The swinging arm of a robot's drive wheel is an open gear case. Close it, with one part that fits both sides of the robot.

Datum: pivot axis, and the case's rim as z = 0, outward positive. The axle is at x 55.8. At its rim the case has end radii of 14.6 mm at the pivot and 18.3 mm at the axle, and walls 1.4 mm thick. Screws, 2.2 mm: x 7, y ±11.3 and x 45, y ±13.5. Three 2 mm gear pins, at x 11.4, 24.6 and 39.6, end at z 2.8; their gears end at z 0.8. The third pin carries up to 52 N across the train and 10 N along it, away from the axle.

A 5 x 8 x 4 mm bush for the axle belongs at z 2 to 6 and carries 23 N. The wheel's back turns at z 4.6, with a recess 13 mm wide round the axle, as deep as z 8.5. At the pivot, the chassis has a groove for an 8 mm stub from z 5 to 8. 100,000 a year.

Seats for three pins, a bush and a pivot in one shallow cover call for a moulding, here in ABS.

The face is 1.8 mm thick and ends at z 4, which leaves 0.6 mm to the turning wheel. The screw heads are sunk 2 mm for the same reason. A boss 11.5 mm wide holds the bush and stands in the wheel's recess. The 8 mm stub at the pivot is cored to avoid a thick lump.

Half-ring spigots at both ends enter the case by 2 mm and find it before the pins meet their holes. The case already sets the pins' pitch. The first two therefore stand in slots 0.4 mm longer along the train. The third is pushed away from the axle, so its seat is round. If the lid takes 30 N of that pin's load, the seat sees 30 / (2 × 1.3) = 12 MPa, as its lead-in and the pin's chamfer take 0.5 mm of the 1.8 mm that the pin enters.

The outline is symmetrical, so one mould serves both sides.

The part in CadQuery (millimetres):

```python
"""Arm lid. Here z starts at the back of the case, so the case's rim, the brief's z = 0, is at z = 11."""

from math import cos, radians, sin, tan
import cadquery as cq

WALL = 2
THIN = 1.8
DRAFT = 0.6
PIN_DRAFT = 0.8
BIG, SMALL = 2.9, 2.2  # tapping screws
CLEAR = {BIG: 3.2, SMALL: 2.5}
PRESS = 0.06
RUN = 0.2
LEAD, BUSH_PLAY = 0.3, 0.06  # lead-in of a bore; a steel journal is this much under its sintered bush
COVER_X = 132.5
ARM_X = 114
ARM_W = 15
ARM_SEAM = 11
ARM_R = 14.8
ARM_END_R = 18.5
WHEEL_M = 0.6
PINION = 12
WHEEL_TEETH = (26, 32, 38, 42)
STAGES = [sum(WHEEL_M * (PINION + n) / 2 for n in WHEEL_TEETH[:k]) for k in range(5)]
ARM_L = STAGES[-1]
GEAR_Z = (2.2, 11.8)
GEAR_PIN = 2
GEAR_PIN_L = 13.8
STUB_D = 8
ARM_SCREWS = [(x, s * y) for x, y in ((7, 11.3), (45, 13.5)) for s in (1, -1)]
INNER_BUSH = (3, 5)
OUTER_BUSH = (5, 8)
AXLE = [(INNER_BUSH[0] - BUSH_PLAY, 0.6, 7), (6, 7, 12.8), (OUTER_BUSH[0] - BUSH_PLAY, 12.8, 19.5), (4.5, 19.5, 28.5)]  # diameter, from, to


def polar(r, angle, about=(0, 0)):
    return about[0] + r * cos(radians(angle)), about[1] + r * sin(radians(angle))


def turned(profile, places=((0, 0),)):
    """Solids of revolution about z, from their (radius, z) corners."""
    solid = cq.Workplane("XZ").polyline(profile).close().revolve(360, (0, 0), (0, 1)).val()
    return cq.Workplane("XY").pushPoints(places).eachpoint(lambda loc: solid.moved(loc))


def discs(d, places, z0, z1, draft=0):
    """Discs that narrow from z0 toward z1."""
    end = d / 2 - abs(z1 - z0) * tan(radians(draft))
    return turned([(0, z0), (d / 2, z0), (end, z1), (0, z1)], places)


def seat(d, places, mouth, end, lead=LEAD):
    """Bores with a lead-in at the mouth."""
    return turned([(0, mouth), (d / 2 + lead, mouth), (d / 2, mouth + (lead if end > mouth else -lead)), (d / 2, end), (0, end)], places)


def cored(d, places, mouth, end):
    """Holes from drafted core pins, true to size halfway down."""
    return discs(d + abs(end - mouth) * tan(radians(PIN_DRAFT)), places, mouth, end, PIN_DRAFT)


def arm_outline(by, z, inset=0):
    """The arm's outline at height z, with its sides moved inward by the inset."""
    r, end, neck = ARM_R + by, ARM_END_R + by, 34
    heel = polar(end, 100, (ARM_L, 0))
    slope = (heel[1] - r) / (heel[0] - neck)
    r, end = r - inset, end - inset
    heel = polar(end, 100, (ARM_L, 0))
    neck = heel[0] - (heel[1] - r) / slope
    return (
        cq.Workplane("XY", origin=(0, 0, z))
        .moveTo(*heel)
        .lineTo(neck, r)
        .lineTo(0, r)
        .threePointArc((-r, 0), (0, -r))
        .lineTo(neck, -r)
        .lineTo(heel[0], -heel[1])
        .threePointArc((ARM_L + end, 0), heel)
        .close()
        .val()
    )


def arm(by, z0, z1, draft):
    """The arm's shape, narrowing from z0 toward z1."""
    inset = abs(z1 - z0) * tan(radians(draft))
    return cq.Workplane(obj=cq.Solid.makeLoft([arm_outline(by, z0), arm_outline(by, z1, inset)], True))


GEAR_PINS = [(x, 0) for x in STAGES[1:4]]
PIN_SLOT = 0.4
AXIS = [(0, 0)]
END = [(ARM_L, 0)]

lid = arm(-0.2, ARM_SEAM, ARM_W, 1).cut(arm(-1.7, ARM_SEAM, ARM_W - THIN, 1))
lid = lid.union(discs(6.4, ARM_SCREWS, ARM_W - 1, ARM_SEAM))
lid = lid.union(discs(5, GEAR_PINS, ARM_W - 1, GEAR_Z[1] + RUN))
lid = lid.union(discs(12, AXIS, ARM_W, ARM_W + 0.5))
lid = lid.union(discs(STUB_D, AXIS, ARM_W, COVER_X - ARM_X))
lid = lid.cut(discs(4.4, AXIS, ARM_W - THIN, ARM_W + 1.8, DRAFT))
lid = lid.union(discs(11.5, END, ARM_W, AXLE[2][2] - 1, 1))

for x, r, side in ((0, ARM_R - 1.7, -1), (ARM_L, ARM_END_R - 1.7, 1)):  # a spigot at each end finds the case before the pins enter
    top, tip = ARM_W - 1.5, ARM_SEAM - 2
    spigot = turned([(r - 1.35, top), (r + 0.7, top), (r + 0.7, ARM_SEAM), (r, ARM_SEAM), (r, tip + 0.6), (r - 0.4, tip), (r - 1.25, tip)])
    half = (
        cq.Workplane("XZ")
        .polyline([(side, top), (side * 30, top), (side * 30, tip), (side * (1 + (top - tip) * tan(radians(DRAFT))), tip)])
        .close()
        .extrude(30, both=True)
    )
    lid = lid.union(spigot.intersect(half).translate((x, 0, 0)))

lid = lid.cut(seat(OUTER_BUSH[1] - PRESS, END, ARM_W - THIN, AXLE[2][2] - 2.5))
lid = lid.cut(discs(6.4, END, ARM_SEAM, 25))

mouth, floor = GEAR_Z[1] + RUN, GEAR_PIN_L + 0.25
lid = lid.cut(seat(GEAR_PIN + 0.05, GEAR_PINS[2:], mouth, floor))  # the last stage pushes its pin away from the axle, so this seat is round
for x, y in GEAR_PINS[:2]:  # the other pins stand in slots along the train, which take the teeth's force and leave the pitch to the case
    d = GEAR_PIN + 0.05
    pin_slot = cq.Workplane("XY", origin=(x, y, mouth)).slot2D(PIN_SLOT + d, d).extrude(floor - mouth)
    d += 2 * LEAD
    lead_in = (
        cq.Workplane("XY", origin=(x, y, mouth - LEAD))
        .slot2D(PIN_SLOT + d, d)
        .extrude(2 * LEAD)
        .faces(">Z")
        .edges()
        .chamfer(LEAD)
    )
    lid = lid.cut(pin_slot).cut(lead_in)

lid = lid.cut(cored(CLEAR[SMALL], ARM_SCREWS, ARM_W, ARM_SEAM))
lid = lid.cut(cored(4.5, ARM_SCREWS, ARM_W, ARM_W - WALL))

result = lid
```
